- The foot of an underwater pan-tilt unit. It joins the fixed pan shaft to the vehicle's pedestal. 100 a year.
- Datum: pedestal face and pan axis, heights upward.
- Pedestal: eight M8 on a 110 mm circle, in pairs 30° apart, the pairs at 90°. One Ø6 dowel on a 104 mm circle, 39° from a pair's middle.
- Shaft: Ø29.97, end face at 8.5 mm, four M6 threads on a 20 mm circle. Three Ø4 dowels on a 21 mm circle, in three of the gaps between the threads, stand out 4.5 mm.
- Column foot above: Ø88, underside at 11 mm, turning ±180°. Eight screw heads, Ø7 × 4, hang from it on an 80 mm circle. A Ø48 seal retainer hangs 0.7 mm below it.
- Loads: 48 N m about the axis and 110 N m of overturning in a jolt.
- Sea water and silt, rinsed in place. It also carries a Ø16 zinc anode on an M4 screw.

The part is round apart from its holes, so I turn it from a 6061-T6 slug, drill it from both sides and through the rim, and hard anodise it. All dowel holes are plugged for that: the coating would close the Ø4.03 ones to 3.99, and the Ø4 dowels would not enter. The stainless dowels then go in with isolating paste. The anode's seat and thread are masked too, since the zinc protects only what it touches as bare metal.

The overturning moment sets the floor at 10 mm. I estimate 205 MPa there against a yield of 240, still to be tested. A pocket 1.5 mm deep centres the shaft. It is bored to Ø30.04, and the coating takes 0.04 of that. Four countersunk M6 screws from below clamp the shaft and leave the pedestal face flat.

The column turns in a Ø89 well, 0.5 mm clear all round. The hanging screw heads would hit a plain floor, so a gutter from Ø71 to Ø89 is cut 4 mm deep, which leaves them 1 mm. It also collects silt, and four Ø6 holes through the rim drain it.

Ø17 spot faces cut through the blend round the well, so the M8 washers sit flat.

CAD program (OpenSCAD, mm):

```openscad
// Base flange.

$fn = 96;
eps = 0.01;

BASE_D = 130;
BASE_T = 21;
BASE_BLEND = 3;
BASE_PCD = 110;  // four pairs of holes for M8
BASE_PAIR = 30;
BASE_CLOCK = -18;
BASE_BOLT_D = 8.5;
BASE_DOWEL_PCD = 104;
BASE_DOWEL_ANGLE = 21;
BASE_DOWEL_D = 6;
BASE_CHAMFER = 1;
EDGE_CHAMFER = 0.3;
COLUMN_D = 88;
COAT_GROWTH = 0.04;  // what hard anodising takes from a bore: the shaft's pocket is wet, so it is coated too
BASE_FLOOR = 10;  // the column's foot turns in a well of the base, whose floor bears a 3 g jolt of 110 N m
BASE_WELL_D = COLUMN_D + 1;
GUTTER_D = 71;  // the well drains and is rinsed through the rim, below the seal
GUTTER_DEPTH = 4;
DRAIN_D = 6;
DRAIN_ANGLES = [39, 72, 162, 195];
SPOT_D = 17;  // seat for an ISO 7089 M8 washer or an anode
SPOT_DEPTH = 0.3;
BASE_ANODE_ANGLE = 117;
ANODE_THREAD_D = 4;
ANODE_THREAD_DEPTH = 7.5;
ANODE_PITCH = 0.7;
PAN_PCD = 80;
DOWEL_SEAT = 5.5;
LONG_DOWEL_L = 10;
DOWEL_SLIP = 0.03;
JOURNAL_D = 30;
PILOT_DEPTH = 1.5;
OUTPUT_PCD = 20;
OUTPUT_DOWEL_PCD = 21;
OUTPUT_DOWEL_D = 4;
OUTPUT_SCREW_D = 6;
OUTPUT_CLEARANCE = 6.6;
SUNK_HEAD = 2.24;  // ISO 10642: head over thread, and how far it lies under the face
SUNK_BY = 0.1;
DRILL_POINT = 140;

BASE_COLLAR_D = BASE_WELL_D + 2;
BASE_COLLAR_TOP = BASE_T + BASE_BLEND + 0.2;
BASE_SEAT = BASE_FLOOR - PILOT_DEPTH;
PILOT_D = JOURNAL_D + COAT_GROWTH;
GUTTER_AT = BASE_FLOOR - GUTTER_DEPTH;
OUTPUT_DOWEL_DEPTH = LONG_DOWEL_L - DOWEL_SEAT + 0.2;

// Places its children on a pitch circle.
module at(pcd, angle, z = 0) {
    rotate([0, 0, angle]) translate([pcd / 2, 0, z]) children();
}

// A blind hole down from the origin, with the drill's point at its end.
module drill(d, depth) {
    rotate_extrude()
        polygon([
            [0, eps], [d / 2, eps], [d / 2, -depth],
            [0, -depth - d / 2 / tan(DRILL_POINT / 2)]
        ]);
}

// The tap or reamer that follows the drill.
module finish(d, depth) {
    translate([0, 0, -depth]) cylinder(d = d, h = depth + eps);
}

module half_section() {
    polygon([
        [0, 0],
        [BASE_D / 2 - BASE_CHAMFER, 0],
        [BASE_D / 2, BASE_CHAMFER],
        [BASE_D / 2, BASE_T - BASE_CHAMFER],
        [BASE_D / 2 - BASE_CHAMFER, BASE_T],
        for (a = [270:-5:180])
            [BASE_COLLAR_D / 2 + BASE_BLEND * (1 + cos(a)), BASE_T + BASE_BLEND * (1 + sin(a))],
        [BASE_COLLAR_D / 2, BASE_COLLAR_TOP],
        [BASE_WELL_D / 2 + EDGE_CHAMFER, BASE_COLLAR_TOP],
        [BASE_WELL_D / 2, BASE_COLLAR_TOP - EDGE_CHAMFER],
        [BASE_WELL_D / 2, GUTTER_AT],
        [GUTTER_D / 2, GUTTER_AT],
        [GUTTER_D / 2, BASE_FLOOR],
        [PILOT_D / 2 + EDGE_CHAMFER, BASE_FLOOR],
        [PILOT_D / 2, BASE_FLOOR - EDGE_CHAMFER],
        [PILOT_D / 2, BASE_SEAT],
        [0, BASE_SEAT]
    ]);
}

// A spot face through the blend around the collar.
module spot() {
    translate([0, 0, BASE_T - SPOT_DEPTH]) cylinder(d = SPOT_D, h = BASE_BLEND + SPOT_DEPTH);
}

module mounting_holes() {
    for (side = [-1, 1], k = [0:3])
        at(BASE_PCD, BASE_CLOCK + side * BASE_PAIR / 2 + 90 * k) {
            translate([0, 0, -eps]) cylinder(d = BASE_BOLT_D, h = BASE_T + eps);
            spot();
        }
    at(BASE_DOWEL_PCD, BASE_DOWEL_ANGLE, -eps)
        cylinder(d = BASE_DOWEL_D, h = BASE_T + 2 * eps);
}

module output_screws() {
    sunk_r = (SUNK_HEAD * OUTPUT_SCREW_D + 2 * SUNK_BY) / 2;
    for (k = [0:3])
        at(OUTPUT_PCD, 45 + 90 * k, -eps) {
            cylinder(d = OUTPUT_CLEARANCE, h = BASE_SEAT + 2 * eps);
            cylinder(r1 = sunk_r + eps, r2 = 0, h = sunk_r + eps);
        }
}

// In three of the four gaps between the screws: the base fits the shaft one way only.
module output_dowels() {
    for (angle = [0, 90, 180])
        at(OUTPUT_DOWEL_PCD, angle, BASE_SEAT) {
            drill(OUTPUT_DOWEL_D - 0.2, OUTPUT_DOWEL_DEPTH + 0.6);
            finish(OUTPUT_DOWEL_D + DOWEL_SLIP, OUTPUT_DOWEL_DEPTH);
        }
}

// A spot face that is left bare, and the thread of the anode's screw.
module anode_seat() {
    at(BASE_PCD, BASE_ANODE_ANGLE) {
        spot();
        translate([0, 0, BASE_T - SPOT_DEPTH]) {
            drill(ANODE_THREAD_D - ANODE_PITCH, ANODE_THREAD_DEPTH + 2 * ANODE_PITCH);
            finish(ANODE_THREAD_D, ANODE_THREAD_DEPTH);
        }
    }
}

module drains() {
    for (angle = DRAIN_ANGLES)
        at(BASE_D, angle, GUTTER_AT + DRAIN_D / 2 - 0.5)
            rotate([0, 90, 0]) drill(DRAIN_D, (BASE_D - PAN_PCD) / 2);
}

difference() {
    rotate_extrude($fn = 360) half_section();
    mounting_holes();
    output_screws();
    output_dowels();
    anode_seat();
    drains();
}
```
